- 8,000 rings a year are needed to keep the guide of a gas spring in its tube.
- The tube has a 36 mm bore with a round-bottomed groove of 1.12 mm radius. The groove's section is centred on the bore's surface, 4.4 mm below the mouth.
- The guide pushes up on the ring through a matching rounded shoulder, inside the same 36 mm circle. The thrust reaches 27 kN and pulses with every stroke.
- Once the guide is up, its 33.4 mm step stands inside the ring.
- The ring goes in through the bore by hand while the guide is held lower. It must come out again for rebuilds.
- It works at 0 to 80 °C, with traces of oil.

Round wire suits the two rounded seats: 2.2 mm fits their 1.12 mm radius with a little play. Half of the section lies in the tube and half over the guide, so the thrust shears the wire along its middle. Over 330° of ring that is 228 mm², or 119 MPa at 27 kN.

The ring is bent from spring steel wire to a 36 mm centre circle and left open by 30°. To pass the bore, its outside must shrink from 38.2 to 36 mm, which uses up 6.9 mm of circumference. The gap is 9.4 mm, so the ends do not meet. Closing it evenly bends the wire to about 820 MPa, which spring wire takes and recovers from.

Its inside is 33.8 mm, so it clears the guide's step by 0.2 mm all round. It needs no eyes or hooks, which would foul the seats.

The model, in build123d:

```python
"""Lock ring."""

from build123d import *

BORE_D = 36
WIRE_D = 2.2
RING_ARC = 330

with BuildPart() as ring:
    with BuildSketch(Plane.XZ), Locations((BORE_D / 2, 0)):
        Circle(WIRE_D / 2)
    revolve(axis=Axis.Z, revolution_arc=RING_ARC)

result = ring.part
```
